Spray and rain must stay out of a survey boat's electronics bay, whose flat 2 mm metal lid is taken off for repairs and screwed back many times. The lid lies in a recess with a floor of 280 × 186 mm, 20 mm corners and a 3 mm root radius, round an opening of 236 × 142 mm with 12 mm corners; eight spacers, 7 mm across, hold it exactly 3 mm above that floor at (±126, ±79), (±129, 0) and (0, ±82) mm from the centre. Design the seal for that gap: the thin lid must not bow between its screws, and 200 seals are needed each year.

The spacers fix the gap, so the seal only has to fill it gently. Solid rubber would bow a 2 mm lid over the 126 mm between screws. I choose soft closed-cell EPDM sponge, 4.5 mm thick, which the 3 mm gap squeezes by a third. It must be ordered in a grade that takes about 14 kPa at that squeeze, for common grades push two or three times as hard. At about 14 kPa over 16,300 mm² it pushes back with 230 N, or 29 N a screw.

The ring is 276 × 182 mm outside, 2 mm in from the foot of the recess's wall, which leans out by 30°; its root curve ends 1.7 mm in, so the ring lies flat. Inside it follows the opening, which makes it 20 mm wide. Eight 7 mm holes fit round the spacers and locate the ring. At least 7.5 mm of sponge remains between a hole and the opening, and 5.5 mm between a hole and the outer edge. It is cut in one piece from sheet, with no joint to leak.

The model, in build123d:

```python
"""Service gasket. Its underside lies at z = 0. y counts forward from the boat's transom, so the centre of ring and recess is at x = 0, y = 134."""

from build123d import *

SERVICE_W = 280
SERVICE_L = 186
SERVICE_Y = 134
SERVICE_R = 20
SERVICE_LAND = 22
SERVICE_GASKET_T = 4.5
SPACER_D = 7
SERVICE_SCREWS = [(i * (SERVICE_W / 2 - 11 - 3 * abs(j)), SERVICE_Y + j * (SERVICE_L / 2 - 11 - 3 * abs(i))) for i in (-1, 0, 1) for j in (-1, 0, 1) if i or j]


def panel(z, y, width, length, radius, grow=0):
    """A rounded rectangle on the centre line."""
    with BuildSketch(Plane.XY.offset(z)) as outline:
        with Locations((0, y)):
            RectangleRounded(width + 2 * grow, length + 2 * grow, radius + grow)
    return outline.sketch


def service_plan(z, inset):
    return panel(z, SERVICE_Y, SERVICE_W - 2 * inset, SERVICE_L - 2 * inset, max(SERVICE_R - inset, 12))


thickness = SERVICE_GASKET_T
inset = 2
hole = SPACER_D
frame = True

with BuildPart() as plate:
    extrude(service_plan(0, inset), thickness)
    if frame:
        extrude(service_plan(0, SERVICE_LAND), thickness, mode=Mode.SUBTRACT)
    with Locations(*SERVICE_SCREWS):
        Hole(hole / 2)

result = plate.part
```
